- Fixed root of a six-axis welding arm that hangs upside down. It carries the first joint and takes in all cables.
- Datum: mounting face and joint axis.
- Mounting: four M16 on a 206 square; two 8 mm dowels at (78, 122) and (−78, −122).
- Reducer's output flange seats 107 from the face: pilot 150, eight M10 and one 8 mm dowel on a 120 circle. Around it the reducer's case turns: 182 across from 112 out, 222 across from 162 out, and the heads of its eight M10 screws 220 across from 152 out. The turning link begins at 182.
- Cable tube on the axis, 57 across where it seats.
- Lid at the mounting face, 248 across, M4 on a 237 circle, all below the face.
- Connector plate, 160 x 152, 208 behind the axis and centred 80 from the face, M5 on 146 x 110.
- Load: 130 kg hanging; 980 N m peak about the axis, about 1.2 kN m tilting.
- 12 a year.

The base is two rooms back to back, the reducer on one side and the cables on the other, with a cable box on its flank. That shape suits a sand casting, and at twelve a year a pattern is all the tooling it can bear. Iron is stiff, and weight on the fixed end costs the arm nothing.

A 17 mm deck divides the rooms. It carries the reducer's 150 mm pilot, its screws and the 57 mm seat of the cable tube, all bored about one axis. The bores around the reducer leave at least 2 mm to its turning case.

The foot is 22 mm thick for the M16 screws. The lid lies in a recess 8 mm deep, so it and its screw heads stay clear of the mounting face. The cable room's wall is about 13 mm. Mounting face, rim, deck and seats are milled from both ends. The connector plate's seat is milled from the rear, flat at 208 from the axis, in the setup that taps its M5 holes. Upright over its 160 mm and left as cast, the box's rear face would neither leave the sand cleanly nor seat the plate flat. So its stock grows from 2 mm at the box's far edge to 6 mm at the mounting face, which gives it 1.4° of draft.

The model, in build123d:

```python
"""Base."""

import math
from functools import cache
from types import SimpleNamespace as Sizes
from typing import NamedTuple
from build123d import *

PX = (1, 0, 0)
NX = (-1, 0, 0)
PY = (0, 1, 0)
PZ = (0, 0, 1)
NZ = (0, 0, -1)
BOTH = (-1, 1)
PITCH = {2.5: 0.45, 3: 0.5, 4: 0.7, 5: 0.8, 6: 1, 8: 1.25, 10: 1.5, 12: 1.75, 16: 2, 20: 2.5}  # ISO 261
TAP_DRILL = {2.5: 2.05, 3: 2.5, 4: 3.3, 5: 4.2, 6: 5, 8: 6.8, 10: 8.5, 12: 10.2, 16: 14, 20: 17.5}
CLEAR = {2.5: 2.9, 3: 3.4, 4: 4.5, 5: 5.5, 6: 6.6, 8: 9, 10: 11, 12: 13.5, 16: 17.5, 20: 22}  # ISO 273
LEAD_IN = 0.5
STOCK = 2


class Holes(NamedTuple):
    """Like holes, by their mouths and the way these face. kind: drill, ream or flat (a counterbore); thread: tapped so deep; fine: its pitch, if not coarse; sink: countersunk so wide."""
    at: list
    out: tuple
    d: float
    depth: float
    kind: str = "drill"
    thread: float = 0
    fine: float = 0
    sink: float = 0


class Bore(NamedTuple):
    """A milled round face, pocket or seat, by the middle of its floor. cored: the diameter that is open before; fit: H7 with a lead-in."""
    at: tuple
    out: tuple
    d: float
    depth: float
    cored: float = 0
    fit: bool = False


class Flat(NamedTuple):
    """A milled face, by the middle of its floor; its length lies along x of that face."""
    at: tuple
    out: tuple
    length: float
    width: float
    depth: float


class Slots(NamedTuple):
    """Like slots with round ends, by their mouths and the way these face; their length lies along x of that face."""
    at: list
    out: tuple
    width: float
    length: float
    depth: float


def sin(degrees):
    return math.sin(math.radians(degrees))


def cos(degrees):
    return math.cos(math.radians(degrees))


def facing(at, out):
    """The place at a point whose z looks along out."""
    return Location(Plane(origin=at, x_dir=PY if out[0] else PX, z_dir=out))


def point(place, *at):
    return tuple(round(v, 3) for v in (place * Pos(*at)).position)


def ring(at, out, pcd, count, start=0):
    angles = [start + 360 * k / count for k in range(count)]
    return [point(facing(at, out), pcd / 2 * cos(a), pcd / 2 * sin(a), 0) for a in angles]


def grid(xs, ys, z):
    return [(x, y, z) for x in xs for y in ys]


def row(pitch, count, middle=0):
    return [middle + pitch * (k - (count - 1) / 2) for k in range(count)]


def tapped(at, out, m, thread):
    return Holes(at, out, m, thread + 2 * PITCH[m], thread=thread)


J1_GEAR = Sizes(od=222, flange=20, body=182, back=5, front=70, pcd=204, count=8, bolt=10, face=75, out_d=150, out_pcd=120, out_count=8, out_bolt=10, dowel=8, bore=68, greased=True)
DIAMOND = Sizes(tight=0.02, play=0.02, end_room=1, land=0.25, flank=30)
BASE_FOOT, BASE_FOOT_T, BASE_BOLTS, BASE_D, BASE_H, BASE_WALL = 264, 22, 206, 252, 180, 13
BOX_X, BOX_W, BOX_H = -208, 170, 160
BOX_STOCK = 6  # on the box's rear face at the mounting face; it falls to STOCK at the far edge, for draft
BASE_RIB = Sizes(x=-76, span=200, w=20, length=30, h=86)
BASE_DECK = 90
TURRET_Z = 182
TUBE_SEAT = 57
LID_D = 248
LID_SINK = 8
LID_PCD = 237
PLATE_BOLTS = (146, 110)


def turned(outline):
    """A solid of revolution about z from (radius, z) corners."""
    with BuildPart() as solid:
        with BuildSketch(Plane.XZ):
            with BuildLine():
                Polyline(*outline, close=True)
            make_face()
        revolve(axis=Axis.Z)
    return solid.part


def block(xs, ys, zs, corner=0):
    """A box between two values on each axis; corner rounds its upright edges."""
    with BuildPart() as box:
        with Locations((sum(xs) / 2, sum(ys) / 2, sum(zs) / 2)):
            Box(*(abs(b - a) for a, b in (xs, ys, zs)))
        if corner:
            fillet(box.edges().filter_by(Axis.Z), corner)
    return box.part


def rod(at, out, d, length):
    return facing(at, out) * Solid.make_cylinder(d / 2, length)


def oblong(width, length, depth):
    with BuildPart() as slot:
        with BuildSketch():
            SlotOverall(length, width)
        extrude(amount=-depth)
    return slot.part


def cutters(feature):
    """What the tools take away for a group of holes or slots, a bore or a flat."""
    if isinstance(feature, Slots):
        slot = oblong(feature.width, feature.length, feature.depth)
        return [facing(at, feature.out) * slot for at in feature.at]
    if isinstance(feature, Flat):
        return [facing(feature.at, feature.out) * block(row(feature.length, 2), row(feature.width, 2), (0, feature.depth))]
    r, depth = feature.d / 2, feature.depth
    if isinstance(feature, Bore):
        mouth = [(r, depth - LEAD_IN), (r + LEAD_IN, depth)] if feature.fit else [(r, depth)]
        return [facing(feature.at, feature.out) * turned([(0, 0), (r, 0), *mouth, (0, depth)])]
    core = (feature.d - feature.fine if feature.fine else TAP_DRILL[feature.d]) / 2 if feature.thread else r
    thread = [(r, -feature.thread), (core, -feature.thread)] if feature.thread else []
    tip = 0 if feature.kind == "flat" else 0.6 * core
    mouth = [(feature.sink / 2, 0), (r, r - feature.sink / 2)] if feature.sink else [(r, 0)]
    drill = turned([(0, 0), *mouth, *thread, (core, -depth), (0, -depth - tip)])
    return [facing(at, feature.out) * drill for at in feature.at]


def machine(*features):
    """Cuts the features into the piece that is being built."""
    for feature in features:
        add(cutters(feature), mode=Mode.SUBTRACT)


BASE_DOWEL = (78, -122)


def output_bolts(g, at, out):
    return ring(at, out, g.out_pcd, g.out_count, 180 / g.out_count)


def output_dowel(g, at, out):
    return ring(at, out, g.out_pcd, 1)


def output_holes(g, at, out, wall):
    """A link's holes for the screws and the dowel of a reducer's output."""
    seat = Holes(output_dowel(g, at, out), out, g.dowel - DIAMOND.tight, wall + 1, "ream")
    return [Holes(output_bolts(g, at, out), out, CLEAR[g.out_bolt], wall + 1), seat]


J1_FACE = TURRET_Z - J1_GEAR.face
BASE_BOLT_HOLES = grid(row(BASE_BOLTS, 2), row(BASE_BOLTS, 2), BASE_FOOT_T + STOCK)
PLATE_PLACE = facing((BOX_X, 0, BOX_H / 2), NX)
PLATE_THREADS = tapped([point(PLATE_PLACE, *p) for p in grid(row(PLATE_BOLTS[0], 2), row(PLATE_BOLTS[1], 2), 0)], NX, 5, 11)
LID_THREADS = tapped(ring((0, 0, LID_SINK), NZ, LID_PCD, 8, 22.5), NZ, 4, 9)
BASE_CUTS = [Holes([(-s * BASE_DOWEL[0], s * BASE_DOWEL[1], BASE_FOOT_T + STOCK) for s in BOTH], PZ, 8.02, BASE_FOOT_T + 3 * STOCK, "ream"),
             Flat(((BASE_FOOT / 2 + BOX_X) / 2, 0, 0), NZ, BASE_FOOT / 2 - BOX_X + 10, BASE_FOOT + 10, STOCK), Bore((0, 0, BASE_DECK), NZ, 142, STOCK),
             Flat((BOX_X, 0, BOX_H / 2), NX, BOX_W + 10, BOX_H + 10, BOX_STOCK + 1),  # the connector plate's seat
             Bore((0, 0, LID_SINK), NZ, LID_D + 2, LID_SINK, 205), LID_THREADS,
             Bore((0, 0, BASE_H), PZ, BASE_D, STOCK, 200), Bore((0, 0, 148), PZ, J1_GEAR.od + 4, BASE_H - 148, 205), Bore((0, 0, J1_FACE + 3), PZ, J1_GEAR.body + 8, STOCK),
             Bore((0, 0, J1_FACE), PZ, J1_GEAR.out_d, 3, fit=True), Bore((0, 0, BASE_DECK - 1), PZ, TUBE_SEAT, J1_FACE - BASE_DECK + 1, fit=True),
             *output_holes(J1_GEAR, (0, 0, J1_FACE), PZ, J1_FACE - BASE_DECK),
             Holes(BASE_BOLT_HOLES, PZ, CLEAR[16], BASE_FOOT_T + STOCK), Holes(BASE_BOLT_HOLES, PZ, 28, STOCK, "flat")]


@cache
def base_skin():
    top, r = BASE_H + STOCK, BASE_D / 2
    with BuildPart() as skin:
        add(turned([(0, -STOCK), (r, -STOCK), (r - 4, top), (r - 17, top), (r - 20, J1_FACE + 10), (r - 25, J1_FACE + 5), (0, J1_FACE + 5)]))
        with BuildSketch(Plane.XY.offset(-STOCK)):
            RectangleRounded(BASE_FOOT, BASE_FOOT + 6, 22)
        extrude(amount=BASE_FOOT_T + 2 * STOCK, taper=2)
        with BuildSketch(Plane.YZ.offset(BOX_X - BOX_STOCK - 1)) as box:
            Polygon((-BOX_W / 2 - 2, -STOCK), (BOX_W / 2 + 2, -STOCK), (BOX_W / 2 - 2, BOX_H), (2 - BOX_W / 2, BOX_H), align=None)
            fillet(box.vertices().group_by(Axis.Y)[-1], 12)
        shell = extrude(amount=BOX_STOCK + 1 - BOX_X, mode=Mode.PRIVATE)
        lean = math.degrees(math.atan((BOX_STOCK - STOCK) / BOX_H))
        behind = Pos(BOX_X - STOCK, 0, BOX_H) * Rot(0, lean, 0) * block((-10, 0), row(BOX_W + 10, 2), (-BOX_H - 10, 10))  # leaves the rear face its draft
        add(shell - rod((0, 0, -STOCK), PZ, BASE_D - 20, top) - behind)
        with BuildSketch(Plane.XY.offset(BASE_FOOT_T)):
            with Locations(*[(BASE_RIB.x, y) for y in row(BASE_RIB.span, 2)]):
                RectangleRounded(BASE_RIB.w, BASE_RIB.length, 6)
        extrude(amount=BASE_RIB.h, taper=2)
    return skin.part


@cache
def base_room():
    with BuildPart() as room:
        add(rod((0, 0, -STOCK), PZ, BASE_D - 2 * BASE_WALL - 2, BASE_DECK))
        fillet(room.edges().sort_by(Axis.Z)[-1], 8)
        for end, top in ((-BASE_D / 2 - 4, BOX_H - 14), (-60, BASE_DECK - 12)):
            with BuildSketch(Plane.YZ.offset(BOX_X - BOX_STOCK - 1)):  # the core passes through the stock
                with Locations((0, (top + 14) / 2)):
                    RectangleRounded(BOX_W - 38, top - 14, 8)
            extrude(amount=end - BOX_X + BOX_STOCK)
    return room.part


with BuildPart() as base:
    add(base_skin())
    add(base_room(), mode=Mode.SUBTRACT)
    machine(*BASE_CUTS, PLATE_THREADS)

result = base.part
```
